- End stop, both ways, for a rocking frame in a switch box. It is needed when the handle sits directly on the frame's hub. In normal use another stop acts first, and this part must just not touch.
- Datum: the frame's axis, which is square to the box's side wall.
- The frame strikes with a disc, 40 mm across and 5 mm thick, whose near face is 11.5 mm from the wall. At one end of travel its centre is 19.7 mm behind and 81.7 mm below the axis; at the other, 53.4 mm behind and 64.8 mm below.
- Wall: flat, with 4.2 mm holes 11 and 63 mm behind the axis, 91 mm below it.
- The door lies 106 mm below the axis.
- Load: 200 N on a 133 mm handle plus 7 N m from a spring, 34 N m in all.
- Indoors, dry. 1,500 a year.

The disc swings between two positions, so one U with an ear at each end stops it both ways. Its back lies flat on the wall over the two holes. Being a single piece, it fixes the distance between the ears before it is fitted.

The ears' inner faces are 74.3 mm apart. That leaves 0.3 mm beside the disc at each end, so in normal use it does not touch. The ears stand 20 mm off the wall, past the disc's far face at 16.5 mm. They reach from 59 to 99 mm below the axis, so both contact heights fall within them, and the door stays 7 mm away.

The rear ear is hit hardest, as the lever there is only 64.8 mm: 34 / 0.0648 = 525 N. The middle of the disc is 11.5 mm from the back plate. On average over the 40 x 2.5 mm ear this gives 525 x 11.5 / 41.7 = 145 MPa; the peak, near its upper edge, is to be tested.

Laser cutting and two folds make it; zinc plating protects it.

The model, in build123d:

```python
"""Stop bracket. The frame's axis runs along x at y = 120, z = 133; the wall's inner face is at x = 190.5. y points to the rear, z up."""

from math import asin, cos, degrees, radians, sin, tan
from build123d import *

SKIN = 1.5
BRACKET = 2.5
HALF = 192
INSIDE = HALF - SKIN
AXIS_Z = 133
HANDLE = (-125, AXIS_Z)
HANDLE_SWING = 50
BAIL = (120, AXIS_Z)
BAIL_X = 179
BAIL_T = 5
TONGUE = 107
TONGUE_X = BAIL_T / 2 - BAIL_X
BAIL_TILT = degrees(asin((HANDLE[0] - TONGUE_X) * tan(radians(HANDLE_SWING / 2)) / TONGUE))
STOP_ARM, STOP_ANGLE, STOP_END, STOP_RIVETS = 84, -63.5, 20, [(131, 42), (183, 42)]


def polar(radius, angle, centre=(0, 0)):
    return centre[0] + radius * cos(radians(angle)), centre[1] + radius * sin(radians(angle))


def level(z):
    return Plane.XY.offset(z)


def side(x):
    return Plane.YZ.offset(x)


def outline(*corners):
    """A polygon in the sketch that is being drawn; a corner is (u, v) or (u, v, radius)."""
    with BuildSketch() as polygon:
        with BuildLine():
            Polyline([corner[:2] for corner in corners], close=True)
        make_face()
        for u, v, radius in (corner for corner in corners if len(corner) == 3):
            fillet(polygon.vertices().sort_by_distance((u, v, 0))[0], radius)
    add(polygon.sketch)


def plate(plane, thick, *corners, mode=Mode.ADD):
    with BuildSketch(plane) as face:
        outline(*corners)
    extrude(face.sketch, thick, dir=plane.z_dir, mode=mode)


def fold(plane, wide, thick, *points, radius=None):
    """Extrudes a bent section. The metal lies left of the points; bends have a radius of one thickness if none is given."""
    inner, path = radius or thick, [Vector(point) for point in points]
    lefts = [Vector(0, 0, 1).cross(b - a).normalized() for a, b in zip(path, path[1:])]
    near, far = [], []
    for p, a, b in zip(path, lefts[:1] + lefts, lefts + lefts[-1:]):
        q, turn = p + (a + b) * (thick / (1 + a.dot(b))), a.cross(b).Z
        near.append((p.X, p.Y, inner + thick * (turn > 0))[:2 if a is b else 3])
        far.append((q.X, q.Y, inner + thick * (turn < 0))[:2 if a is b else 3])
    plate(plane, wide, *near, *reversed(far))


def pads(plane, high, size, *points, taper=0, mode=Mode.ADD):
    """Extrudes a circle (diameter) or a rounded rectangle (wide, long, radius) at each point."""
    with BuildSketch(plane) as faces, Locations(*points):
        RectangleRounded(*size) if isinstance(size, tuple) else Circle(size / 2)
    extrude(faces.sketch, high, taper=taper, mode=mode)


def holes(plane, size, *points, reach=6):
    """Cuts through the sheet that lies within reach of the plane."""
    pads(plane.offset(-reach), 2 * reach, size, *points, mode=Mode.SUBTRACT)


first = polar(STOP_ARM, STOP_ANGLE - BAIL_TILT, BAIL)[0] - STOP_END - BRACKET - 0.3
last = polar(STOP_ARM, STOP_ANGLE + BAIL_TILT, BAIL)[0] + STOP_END + BRACKET + 0.3
with BuildPart() as bracket:
    fold(level(34), 40, BRACKET, (INSIDE - 20, first), (INSIDE, first), (INSIDE, last), (INSIDE - 20, last))
    holes(side(INSIDE), 4.2, *STOP_RIVETS)

result = bracket.part
```
